Six feet carry a welding positioner, three under each of its two 75 wide base tubes; we need 600 a year. Each foot lies flat on the concrete with the tube resting on it.

Take the tube's middle as x = 0, with x pointing outward, and the foot's own middle as y = 0. The floor plan puts an M20 anchor at x = 117, y = -48. A 15 thick gusset stands along y = 0, from the tube's side out to x = 112.5.

The foot also has to take a hollow levelling screw, M30 × 1.5, whose lock nut is 46 across flats. Six of them level the empty machine, 2,200 kg, before the feet are packed. In an emergency stop one foot may press down with 22 kN, or a single anchor may hold 9 kN of uplift. The same piece must serve left and right.

An anchor and a levelling screw both have to stand outside the tube, with the gusset between them. I put the screw's thread at x = 110, y = 45, opposite the anchor. Its nut then clears the gusset by about 11, and a spanner can get at it.

That makes the outer end 154 wide. Under the tube 100 is enough, so the plate steps in there. It runs from x = -55 to 155, past both sides of the tube, which leaves room for welds.

The thickness is 15. With 9 kN on the anchor, the plate bends about the gusset's face over a lever of 40.5. That is 365 N m on a strip about 78 long, or some 125 MPa, against 235 for S235. It also gives the levelling screw ten turns of thread.

The outline and the 22 anchor hole are laser-cut, and the M30 × 1.5 is tapped. Turned half round, the same plate fits the other side.

The model, in CadQuery:

```python
"""Foot plate."""

import cadquery as cq

FOOT_T = 15
FOOT_IN, FOOT_STEP, FOOT_OUT, FOOT_NECK, FOOT_W = -55, 80, 155, 100, 154  # from the side tube's middle
ANCHOR, ANCHOR_D, JACK = (117, -48), 22, (110, 45)  # anchor holes take M20
JACK_D = 30

half = [(FOOT_IN, FOOT_NECK / 2), (FOOT_STEP - 14, FOOT_NECK / 2), (FOOT_STEP + 2, FOOT_W / 2), (FOOT_OUT, FOOT_W / 2)]
foot = (
    cq.Workplane("XY")
    .polyline([(x, -y) for x, y in half] + half[::-1])
    .close()
    .extrude(FOOT_T)
    .edges("|Z")
    .fillet(10)
    .faces(">Z")
    .workplane(origin=(0, 0, FOOT_T))
    .pushPoints([ANCHOR])
    .hole(ANCHOR_D)
    .pushPoints([JACK])
    .hole(JACK_D)
)

result = foot
```
